A wire feeder rides behind the elbow of a welding robot, in line with the forearm. This bracket carries it. Datum: the elbow's top face, above the elbow's axis; x forward, y left, z up; mm.

- Elbow: top face from y −60 to 12, starting at x −12. M8 threads at (18, −42), (18, −6), (84, −42), (48, −6).
- Feeder: 7 kg, centre at x −185; underside at z 15. Four M6 threads at x −270 and −105, y −48 and 0. It is live, and stands on insulating collars, cut to the height needed, with 9.7 mm necks. Its screws come from below, with insulating washers, 18 across, under their heads.
- A 6 mm upright for the torch cable's guide tube is welded on at x 68, y −20 to 12.
- A stop pin, 25 across, sticks out to the right at x 65, z −35.
- So does the reducer's flange, 133 across, on the elbow's axis; its top is at z −18.5.
- Shocks up to 5 g. 1,500 a year.

The feeder hangs far behind its screws: 7 kg at 175 mm makes 12 N·m at the elbow's edge, and 60 N·m at 5 g. A flat 4 mm plate, 92 mm wide, would then see 245 MPa, more than S235 yields at.

So both long edges are bent down into 21 mm legs. The same load now makes about 100 MPa, with the leg holes taken off. One sheet of S235, laser cut and bent twice, gives this without a tool of its own, and it welds well to the guide tube's upright.

On the 4 mm sheet, collars 11 mm high bring the feeder to its height of 15 mm. The legs straddle the elbow with 6 mm of air on each side, and the right one ends 1.5 mm above the reducer's flange. Above the stop pin the right leg is cut back to 8.5 mm. This is done after bending, as the press brake's die needs about 18 mm of leg to bear on. The feeder's holes are 10 mm, so the collars' necks keep its screws off the steel, and the insulating washers do the same for their heads. Spare holes and a slot are left for cables and the user's fittings.

CAD program (build123d, mm):

```python
"""Feeder bracket. The origin lies on the elbow's axis, so the brief's datum is at z = 85."""

import math
from collections import namedtuple
from build123d import *

X, Y, Z = Vector(1, 0, 0), Vector(0, 1, 0), Vector(0, 0, 1)


def facing(at, way):
    """The plane through a point whose normal is way."""
    way = Vector(way)
    return Plane(at, Y if abs(way.Y) < 1e-6 and abs(way.X) > 1e-6 else X if abs(way.X) < 1e-6 else Z, way)


def station(at, way):
    """The place of a round piece that is drawn along z."""
    return facing(at, way).location


def side(y):
    """The plane in which a side view is drawn: x forward, z up; its normal points to the right."""
    return Plane.XZ.offset(-y)


def oblong(u0, u1, v0, v1, radius=0):
    return [(u0, v0, radius), (u1, v0, radius), (u1, v1, radius), (u0, v1, radius)]


Holes = namedtuple("Holes", "kind at out d depth")
PITCH = {3: 0.5, 4: 0.7, 5: 0.8, 6: 1, 8: 1.25, 10: 1.5, 12: 1.75, 14: 2, 16: 2, 20: 2.5}
CLEAR = {3: 3.4, 4: 4.5, 5: 5.5, 6: 6.6, 8: 9, 10: 11, 12: 13, 16: 18}
CAP_HEAD = {3: 5.5, 4: 7, 5: 8.5, 6: 10, 8: 13, 10: 16, 12: 18, 16: 24}
LEAD_IN = 0.5


def shifted(holes, by):
    return [Vector(p) + holes.out * by for p in holes.at]


def passing(tapped, grip, recess=0, sunk=False):
    """The clearance holes over tapped ones, with a counterbore or countersink for the head."""
    holes = [Holes("drill", shifted(tapped, grip + recess), tapped.out, CLEAR[tapped.d], grip + recess)]
    if recess:
        holes.append(Holes("spot", holes[0].at, tapped.out, CAP_HEAD[tapped.d] + (0.5 if tapped.d < 5 else 1.5), recess))
    if sunk:
        holes.append(Holes("sink", holes[0].at, tapped.out, 2.24 * tapped.d, 1.12 * tapped.d))
    return holes


ELBOW_TOP = 85
BRACKET_TAPS = Holes("tap", [(x, y, ELBOW_TOP) for x, y in ((18, -42), (18, -6), (84, -42), (48, -6))], Z, 8, 16)
FEEDER = (-285, -85, -99, 28, 100, 284)
BRACKET_X, BRACKET_Y, BRACKET_THICK, BRACKET_LEG = (-305, 98), (-70, 22), 4, 21
FEEDER_TAPS = Holes("tap", [(x, y, FEEDER[4]) for x in (-270, -105) for y in (-48, 0)], -Z, 6, 12)
FEEDER_BUSH = 10
BRACKET_SIDE_HOLES = (-190, -145, -100, -10, 35)
BRACKET_NOTCH = oblong(30, BRACKET_X[1] + 1, 50, ELBOW_TOP - BRACKET_THICK - 0.5)  # over the stop pin
BRACKET_SLOT = oblong(-66, -58, -48, 0, 3.9)
BRACKET_TOP_HOLES = [*passing(BRACKET_TAPS, BRACKET_THICK), Holes("drill", [(x, y, ELBOW_TOP + BRACKET_THICK) for x, y, _ in FEEDER_TAPS.at], Z, FEEDER_BUSH, BRACKET_THICK),
                     Holes("drill", [(x, y, ELBOW_TOP + BRACKET_THICK) for x in (-222, -152) for y in (-48, 0)], Z, CLEAR[6], BRACKET_THICK)]
BRACKET_LEG_HOLES = [Holes("drill", [(x, y, ELBOW_TOP - 10) for x in BRACKET_SIDE_HOLES if s > 0 or x < BRACKET_NOTCH[0][0]],
                           Y * s, 6, BRACKET_THICK) for y, s in zip(BRACKET_Y, (-1, 1))]


def corner_arcs(corners):
    """Start, middle and end of the arc at each corner (u, v, radius) of a polygon."""
    points, arcs = [Vector(c[0], c[1]) for c in corners], []
    for k, corner in enumerate(corners):
        p, radius = points[k], corner[2] if len(corner) > 2 else 0
        a, b = (points[k - 1] - p).normalized(), (points[(k + 1) % len(points)] - p).normalized()
        half = math.acos(a.dot(b)) / 2
        run = radius / math.tan(half)
        arcs.append((p + a * run, p + (a + b).normalized() * (radius / math.sin(half) - radius), p + b * run) if radius else (p, p, p))
    return arcs


def outline(corners, plane=Plane.XY):
    """A polygon with rounded corners (u, v, radius)."""
    arcs, edges = corner_arcs(corners), []
    for (a, m, b), following in zip(arcs, arcs[1:] + arcs[:1]):
        if (a - b).length > 1e-6:
            edges.append(Edge.make_three_point_arc(a, m, b))
        if (following[0] - b).length > 1e-6:
            edges.append(Edge.make_line(b, following[0]))
    face = Face(Wire(edges))
    return plane * (face if face.normal_at().Z > 0 else -face)


def half_section(profile, plane=Plane.XY):
    """The half section (diameter, z, radius) of a round body on the plane's normal."""
    return outline([(p[0] / 2, *p[1:]) for p in profile], Plane(plane.origin, plane.x_dir, -plane.y_dir))


def spun(profile, plane=Plane.XY):
    return Solid.revolve(half_section(profile, plane), 360, Axis(plane.origin, plane.z_dir))


def hole_section(holes):
    """Half section of one hole, from its mouth down."""
    kind, _, _, d, depth = holes
    if kind == "sink":
        return [(0, 0), (d, 0), (0, -d / 2)]
    if kind == "dimple":
        return [(0, 0), (d, 0), (d, -depth), (0, -depth - 0.3 * d)]
    if kind == "seat":
        return [(0, 0), (d + 2 * LEAD_IN, 0), (d, -LEAD_IN), (d, -depth), (0, -depth)]
    if kind in ("tap", "ream"):
        core, deep = drilled_first(holes)
        return [(0, 0), (d, 0), (d, -depth), (core, -depth), (core, -deep), (0, -deep - core / 2 * math.tan(math.radians(20)))]
    return [(0, 0), (d, 0), (d, -depth), (0, -depth)]


def drilled_first(holes):
    """Diameter and depth of the drill that goes before a tap or reamer."""
    if holes.kind.startswith("tap"):
        return holes.d - PITCH[holes.d], holes.depth + 2 * PITCH[holes.d]
    return round(holes.d) - 0.25 if holes.d > 13 else holes.d - 0.2, holes.depth + 1


def drill(*tables):
    """Cuts tables of holes into the part that is being built."""
    for holes in tables:
        cutter = spun(hole_section(holes))
        add([station(p, holes.out) * cutter for p in holes.at], mode=Mode.SUBTRACT, clean=False)


(x0, x1), (y0, y1), t = BRACKET_X, BRACKET_Y, BRACKET_THICK
top = ELBOW_TOP + t
low = top - BRACKET_LEG
with BuildPart() as bracket:
    channel = [(y0, low), (y0 + t, low), (y0 + t, ELBOW_TOP, t), (y1 - t, ELBOW_TOP, t), (y1 - t, low), (y1, low), (y1, top, 2 * t), (y0, top, 2 * t)]
    extrude(outline(channel, Plane.YZ.offset(x0)), x1 - x0)
    extrude(outline(BRACKET_NOTCH, side(y0 + t)), t, mode=Mode.SUBTRACT)
    extrude(outline(BRACKET_SLOT, Plane.XY.offset(ELBOW_TOP)), t, mode=Mode.SUBTRACT)
    drill(*BRACKET_TOP_HOLES, *BRACKET_LEG_HOLES)

result = bracket.part
```
